On a bottle-top dispenser the user's thumb pushes this slider 1.6 mm right to free a toothed stop segment, moves it up to 125 mm along a scale and pushes it back to lock; the segment's teeth, not the slider, take the pull on the pump. With the slider locked, and measured out from the housing's axis and sideways from its slot's centre, the face of the housing, an oval 52 mm wide and 56 mm deep, lies at 28 mm, the scale's lines start 13.5 mm left, and the segment's stem of glass-filled PP, centred 0.8 mm left, measures 2.0 × 6.6 mm from 29.9 to 33.6 mm out. A sprung runner 14.4 mm high lies from 28.1 to 29.7 mm out, between 7 mm left and 8.6 mm right, and must travel along but not sideways: its two finger noses, 5.3 mm apart and 6 mm left, have to click at both ends of the 1.6 mm, and its web, 2.3 to 6.2 mm right, needs holding down; 8,000 a year, autoclaved at 121 °C.

I make the slider a hollow PP cap over the runner, moulded, because PP bears the autoclave and welds to the segment's stem. The hollow is 18.4 × 14.6 mm at its floor: wide enough for the runner plus 1.6 mm of sideways travel, yet at most 0.4 mm higher than the runner, so it takes the runner along the scale.

A boss with 1.5 mm walls receives the stem. It ends 29.9 mm out, 0.2 mm above the runner, so the fingers flex freely beneath it.

The click comes from a cam with a 7.2 mm ridge, which lifts each nose by (7.2 − 5.3) / 2 = 0.95 mm. At either end of the travel the noses rest on its slopes, still lifted 0.25 mm, so the slider is held without play. A blunt cam would overlap each nose by that same 0.25 mm, and land on the fingers instead of spreading them when the slider is pushed on over the runner. So the cam's end has a 0.5 mm chamfer at 45° all round: it enters between the noses with 0.4 mm to spare on each side, spreads them, and still leaves 1 mm of full cam against them. A small rib bears on the runner's web.

The crowned face stands 8 mm proud of the housing for the thumb. The back is hollowed to clear the housing by 0.25 mm at the middle, and a pointer reaches left to the scale's lines.

CAD program (CadQuery, mm):

```python
"""Volume slider."""

import math

import cadquery as cq

OVAL_Y = 28
SLOT_W = 4
SLIDER_W = 22
SLIDER_H = 19
SLIDER_FACE = 36
SLIDER_BACK_R = 27
UNLOCK = 1.6
STEM_T = SLOT_W - UNLOCK
STEM_H = 7
STEM_END = 33.6
RUNNER_H = 14.4
RUNNER_Y = OVAL_Y + 0.1
RUNNER_T = 1.6
CAM_X = -6
CAM_H = 7.2
CLICK = 0.7
STEM_STEP, STEM_LESS = RUNNER_Y + RUNNER_T + 0.2, 0.4  # the slider is welded on up to this step, clear of the fingers


def front(y, x=0):
    """The upright plane that lies y before the housing's axis."""
    return cq.Workplane("XZ", origin=(x, -y, 0))


SLIDER_BACK = (-UNLOCK / 2, SLIDER_BACK_R - OVAL_Y - 0.25)
SLIDER_X = -0.3

bow, crown = 70, 45
side = (SLIDER_W - 1) / 2
top = SLIDER_H / 2 - 0.4
corner = top - bow + math.sqrt(bow**2 - side**2)
face = (
    cq.Sketch()
    .segment((side, -corner), (side, corner))
    .arc((side, corner), (0, top), (-side, corner))
    .segment((-side, corner), (-side, -corner))
    .arc((-side, -corner), (0, -top), (side, -corner))
    .assemble()
    .vertices()
    .fillet(2.6)
)
slider = front(SLIDER_FACE + 0.5, SLIDER_X).placeSketch(face).extrude(-12, taper=-2.5)
slider = slider.intersect(
    cq.Workplane("XY").moveTo(SLIDER_X, crown - SLIDER_FACE).cylinder(2 * SLIDER_H, crown)
)
slider = slider.faces("<Y").edges().fillet(1.6)

pointer = [(-SLIDER_W / 2 + 0.6, -3.2), (-SLIDER_W / 2 + 0.6, 3.2), (-SLIDER_W / 2 - 2.6, 0)]
slider = slider.union(front(OVAL_Y - 4).polyline(pointer).close().extrude(5, taper=2))
slider = slider.cut(
    cq.Workplane("XY").moveTo(*SLIDER_BACK).cylinder(2 * SLIDER_H, SLIDER_BACK_R)
)

pocket = cq.Sketch().rect(SLIDER_W - 3.6, RUNNER_H + 0.2).vertices().fillet(1.5)
slider = slider.cut(front(STEM_END, SLIDER_X).placeSketch(pocket).extrude(-10, taper=-1))

slider = slider.union(
    front(STEM_STEP, -UNLOCK / 2)
    .rect(STEM_T + 2.6, STEM_H + 2.6)
    .extrude(STEM_END - STEM_STEP + 0.1, taper=-1)
)
slider = slider.union(
    front(RUNNER_Y + RUNNER_T, SLOT_W / 2 + 0.4)  # this rib bears on the runner's web
    .rect(3, 1.2)
    .extrude(STEM_END - RUNNER_Y - RUNNER_T + 0.1, taper=-1)
)
slider = slider.cut(
    front(STEM_END, -UNLOCK / 2)  # ultrasonic shear joint, at its size after welding
    .rect(STEM_T - STEM_LESS, STEM_H - STEM_LESS)
    .extrude(-5)
)

eave = CAM_H / 2 - 1.2 * CLICK / (UNLOCK / 2)
cam = [(0, CAM_H / 2), (-1.2, eave), (-1.2, -eave), (0, -CAM_H / 2), (1.2, -eave), (1.2, eave)]
lead = 0.5  # chamfer round the cam's end, which spreads the runner's noses as the slider is pushed on
slider = slider.union(
    front(RUNNER_Y + 0.1 + lead, CAM_X - UNLOCK / 2)
    .polyline(cam)
    .close()
    .extrude(STEM_END - RUNNER_Y - lead, taper=-0.6)
)
slider = slider.union(
    front(RUNNER_Y + 0.1 + lead, CAM_X - UNLOCK / 2)
    .polyline(cam)
    .close()
    .extrude(-lead, taper=45)
)

result = slider
```
